Grease has to stay in, and hose water out, at the elbow bearings of a robot arm. On each side a 60 mm shaft carries a tapered roller bearing whose inner ring ends 183 mm from the arm's middle plane. The housing ends at 200 mm. A rotary lip seal of 75 × 95 × 8 mm sits in the housing between them, and a lock nut on the shaft sets the bearing. Design the piece between bearing and nut on which the lip runs. The joint only swings, through 140° at most. The seal is pushed on from outside, after this piece. A year's need is 1,200.

The nut's force has to pass through this ring to the bearing, and the lip needs a round track of 75 mm. A plain steel ring does both. It is turned from C45 tube, parted off, faced so that its ends are parallel, and zinc plated. Before plating, the track is polished with emery tape and no feed, to Ra 0.2 to 0.8 µm: the spiral left by turning would lead grease and water past the lip.

It is 12 mm long for a seal of 8 mm. That leaves 3 mm toward the bearing's cage and 1 mm toward the nut, which then starts at 195 mm, still inside the housing. The bore is 60.1 mm, so the ring slides on by hand and the nut alone clamps it. Grease can't follow the bore, as both end faces are pressed tight. The outer end has a 1 mm chamfer outside. That brings it down only to 73 mm, and a lip for 75 mm wants a lead from about 70.5 mm. So the seal is pushed on over a fitting cone, which stands against the ring and widens from 70 to 74 mm; the chamfer opens the lip the rest of the way.

The part in build123d (millimetres):

```python
"""Seal ring. z runs outward from its end at the bearing, which lies 183 mm from the arm's middle plane."""

from collections import namedtuple
from math import acos, atan2, cos, hypot, pi, radians, sin, tan
from build123d import *

O, X, Y, Z = Vector(0, 0, 0), Vector(1, 0, 0), Vector(0, 1, 0), Vector(0, 0, 1)
CUT = Mode.SUBTRACT


def facing(at, out=Z, across=None):
    """The place at a point whose z points out."""
    return Location(Plane(Vector(at), x_dir=across or (Y if abs(out.X) > 0.9 else X), z_dir=out))


def both(size):
    return (-size, size)


Seat = namedtuple("Seat", "at out d height rough fit", defaults=(0, False))  # floor's middle; rough: the hole before
Flat = namedtuple("Flat", "at out length width along", defaults=(X,))
Rebate = namedtuple("Rebate", "at out size corner height width")  # a step of this width round a cored window
Scoop = namedtuple("Scoop", "at out size")  # a flat in a rear wall, cut from below by a disc, which runs out at both ends
Cone = namedtuple("Cone", "at out d depth")  # a countersink of 60 degrees in the mouth of a bore
Groove = namedtuple("Groove", "at out d width bore")
Channel = namedtuple("Channel", "at out d")  # for an O-ring in a face; d: inner wall
Slot = namedtuple("Slot", "at out width depth")  # round-ended, along x
PITCH = {4: 0.7, 5: 0.8, 6: 1, 8: 1.25, 10: 1.5, 12: 1.75, 16: 2, 20: 2.5, 24: 3}
DRILL_POINT, DISC = 0.3, 100
STOCK = 4
LEAD_IN = 1
SHAFT_TAPER = 30
GLAND_WIDTH = 4
GLAND_DEPTH = 2.4
DOWEL_SLIDE = 2  # how much longer than wide a slot is


def tap_drill(d, pitch=None):
    return round(d - (pitch or PITCH[d]), 1)


Ring = namedtuple("Ring", "bore d width")
EAR_SEAL = Ring(75, 95, 8)
SEAL_RING = Ring(60.1, EAR_SEAL.bore, 12)


def polygon(corners):
    """A face through corners (u, v), or (u, v, radius) where they are rounded."""
    points, turns = [Vector(*c[:2]) for c in corners], []
    for k, (corner, p) in enumerate(zip(corners, points)):
        if len(corner) == 2:
            turns.append([p])
            continue
        a, b = (points[k - 1] - p).normalized(), (points[(k + 1) % len(points)] - p).normalized()
        half, r = acos(a.dot(b)) / 2, corner[2]
        turns.append([p + a * (r / tan(half)), p + (a + b).normalized() * (r / sin(half) - r), p + b * (r / tan(half))])
    return closed(turns)


def closed(turns):
    outline = []
    for turn, following in zip(turns, turns[1:] + turns[:1]):
        if len(turn) == 3:
            outline.append(Edge.make_three_point_arc(*turn))
        outline.append(Edge.make_line(turn[-1], following[0]))
    return Face(Wire(outline))


def belt(circles):
    """A face bounded by a belt that runs anticlockwise round circles (u, v, radius); a negative radius is a hollow."""
    leaves = [atan2(b[1] - a[1], b[0] - a[0]) - acos((a[2] - b[2]) / hypot(b[0] - a[0], b[1] - a[1])) for a, b in zip(circles, circles[1:] + circles[:1])]
    turns = []
    for k, (u, v, r) in enumerate(circles):
        wrap = (leaves[k] - leaves[k - 1]) % (2 * pi) - 2 * pi * (r < 0)
        turns.append([Vector(u + r * cos(t), v + r * sin(t)) for t in (leaves[k - 1] + wrap * f for f in (0, 0.5, 1))])
    return closed(turns)


def oblong(u0, u1, v0, v1, r):
    return polygon([(u0, v0, r), (u1, v0, r), (u1, v1, r), (u0, v1, r)])


def panel(size, r, less=0):
    return oblong(*both(size[0] / 2 - less), *both(size[1] / 2 - less), r)


def spun(profile, at=O, out=Z):
    """The solid of a half section of (radius, height)."""
    return facing(at, out) * Solid.revolve(Plane.XZ * polygon(profile), 360, Axis.Z)


def rod(d, z0, z1, at=O, out=Z):
    return Solid.make_cylinder(d / 2, z1 - z0, Plane(facing(Vector(at) + out * z0, out)))


def block(xs, ys, zs):
    return Solid.make_box(abs(xs[1] - xs[0]), abs(ys[1] - ys[0]), abs(zs[1] - zs[0]), Plane((min(xs), min(ys), min(zs))))


def drilled_depth(holes):
    """How far the drill's full diameter goes."""
    return holes.depth + 3 * holes.pitch


def cutter(feature):
    """What one machined feature takes away."""
    if isinstance(feature, Flat):
        return [facing(feature.at, feature.out, feature.along) * block(both(feature.length / 2), both(feature.width / 2), (0, STOCK + 1))]
    if isinstance(feature, Rebate):
        return [facing(feature.at, feature.out) * Solid.extrude(panel(feature.size, feature.corner), Z * (feature.height + 1))]
    if isinstance(feature, Scoop):
        length, height = feature.size
        return [Solid.extrude(Pos(feature.at - Z * height / 2) * belt([(-DISC / 2, y, DISC / 2) for y in both(length / 2)]), Z * height)]
    if isinstance(feature, Cone):
        return [spun([(0, -feature.depth - 1), *[(feature.d / 2 + (feature.depth + z) * tan(radians(SHAFT_TAPER)), z) for z in (-feature.depth - 1, 1)], (0, 1)], feature.at, feature.out)]
    if isinstance(feature, Groove):
        return [rod(feature.d, 0, feature.width, feature.at, feature.out)]
    if isinstance(feature, Channel):
        r = feature.d / 2
        return [spun([(r, -GLAND_DEPTH), (r + GLAND_WIDTH, -GLAND_DEPTH), (r + GLAND_WIDTH, 1), (r, 1)], feature.at, feature.out)]
    if isinstance(feature, Slot):
        outline = belt([(x, 0, feature.width / 2) for x in both(DOWEL_SLIDE / 2)])
        return [facing(feature.at + feature.out, feature.out) * Solid.extrude(outline, -Z * (feature.depth + 1))]
    if isinstance(feature, Seat):
        r, h = feature.d / 2, feature.height
        mouth = [(r, h - LEAD_IN), (r + LEAD_IN + 0.5, h + 0.5), (0, h + 0.5)] if feature.fit else [(r, h + 1), (0, h + 1)]
        return [spun([(0, 0), (r, 0), *mouth], feature.at, feature.out)]
    r, core, deep = feature.d / 2, (tap_drill(feature.d, feature.pitch) if feature.pitch else feature.d) / 2, drilled_depth(feature)
    end = [(0, -feature.depth)] if feature.through else [(core, -feature.depth), (core, -deep)] * bool(feature.pitch) + [(0, -deep - 2 * core * DRILL_POINT)]
    return [spun([(0, 1), (r, 1), (r, -feature.depth), *end], p, feature.out) for p in feature.points]


def machine(features):
    if features:
        add([solid for feature in features for solid in cutter(feature)], mode=CUT)


def sleeve(bore_d, d, z0, z1, edge=0.5):
    return [(bore_d / 2, z0), (d / 2, z0), (d / 2, z1 - edge), (d / 2 - edge, z1), (bore_d / 2 + edge, z1), (bore_d / 2, z1 - edge)]


SEAL_SLEEVE = sleeve(*SEAL_RING[:2], 0, SEAL_RING.width, LEAD_IN)
profile = SEAL_SLEEVE
features = ()

with BuildPart() as piece:
    revolve(Plane.XZ * polygon(profile), Axis.Z)
    machine(features)

result = piece.part
```
